An encoder's body must be kept from turning while its shaft, clamped on a motor screw, runs out by up to 0.05 mm at 3,660 rpm; the side force on the encoder's own bearings should stay under 3 N. Measured from the shaft's axis, the fixed plate offers two M3 threads at 31 mm, left and right, and the encoder has two M3 threads at 21 mm, above and below. The plate's threads stand 1.5 mm proud of it and the encoder's 1.7 mm, so a flat part between them touches neither face; the plate's 50 mm bore leaves room for the heads of the encoder's screws. The shaft, 14 mm across, passes through the middle, a 76 mm bore surrounds the parts, and 500 pieces a year are called for.

It must be soft sideways in both directions and stiff in rotation, so I cut a braced cross whose corners are joined by four thin leaves. The plate's ears sit at the middle of the left and right leaves, the encoder's pads at the middle of the upper and lower ones. Run-out bends one pair or the other. Torque only acts along them, pulling one half of each leaf and pushing the other.

The leaves are 0.8 mm wide in 0.3 mm stainless spring steel, with free half-lengths of about 15 and 18 mm. Four half-leaves bend at a time: 4 × 12EI/L³ gives roughly 20 to 35 N/mm, so 0.05 mm costs less than 2 N.

Fillets of 0.6 mm ease the leaves' roots. A 16 mm hole clears the shaft. Laser cutting suits so fine a flat shape. The windows are cut first, so that the leaves stay fast to the sheet until the outline is cut.

The model, in CadQuery:

```python
"""Encoder flexure."""

import math
import cadquery as cq

CLEAR = {3: 3.4, 4: 4.5, 5: 5.5, 6: 6.6}  # ISO 273 clearance holes
FLEXURE_T, FLEXURE_EAR_R, FLEXURE_HOLE_R, FLEXURE_PAD_D = 0.3, 31, 21, 7
LEAF_W, LEAF_R, LEAF_FILLET = 0.8, 24, 0.6
CROSS_D, CROSS_BORE, CROSS_ARM_W = 28, 16, 3.5


def polar(radius, angle):
    return radius * math.cos(math.radians(angle)), radius * math.sin(math.radians(angle))


def circle_of(radius, count, first=0):
    return [polar(radius, first + 360 * k / count) for k in range(count)]


def at_leaf(edge):
    x, y = abs(edge.Center().x), abs(edge.Center().y)
    return min(abs(x - LEAF_R), abs(y - FLEXURE_HOLE_R)) < LEAF_W and x < LEAF_R + LEAF_W


EAR_HOLES = circle_of(FLEXURE_EAR_R, 2)
ENCODER_HOLES = circle_of(FLEXURE_HOLE_R, 2, 90)

width, height = 2 * LEAF_R + LEAF_W, 2 * FLEXURE_HOLE_R + LEAF_W
diagonal = math.degrees(math.atan2(FLEXURE_HOLE_R, LEAF_R))

flexure = (
    cq.Workplane("XY")
    .rect(width, height)
    .rect(width - 2 * LEAF_W, height - 2 * LEAF_W)
    .extrude(FLEXURE_T)
)
for angle in (diagonal, -diagonal):
    arm = cq.Workplane("XY").rect(2 * width, CROSS_ARM_W).extrude(FLEXURE_T)
    flexure = flexure.union(arm.rotate((0, 0, 0), (0, 0, 1), angle))
flexure = flexure.intersect(cq.Workplane("XY").rect(width, height).extrude(FLEXURE_T))

hub = cq.Workplane("XY").circle(CROSS_D / 2).extrude(FLEXURE_T)
ears = (
    cq.Workplane("XY")
    .pushPoints(circle_of((LEAF_R + FLEXURE_EAR_R) / 2, 2))
    .slot2D(FLEXURE_EAR_R - LEAF_R + FLEXURE_PAD_D, FLEXURE_PAD_D)
    .extrude(FLEXURE_T)
)
pads = (
    cq.Workplane("XY")
    .pushPoints(ENCODER_HOLES)
    .circle(FLEXURE_PAD_D / 2)
    .extrude(FLEXURE_T)
)

flexure = flexure.union(hub).union(ears).union(pads)
flexure = flexure.edges("|Z").filter(at_leaf).fillet(LEAF_FILLET)

holes = (
    cq.Workplane("XY")
    .circle(CROSS_BORE / 2)
    .pushPoints(EAR_HOLES + ENCODER_HOLES)
    .circle(CLEAR[3] / 2)
    .extrude(FLEXURE_T)
)

result = flexure.cut(holes)
```
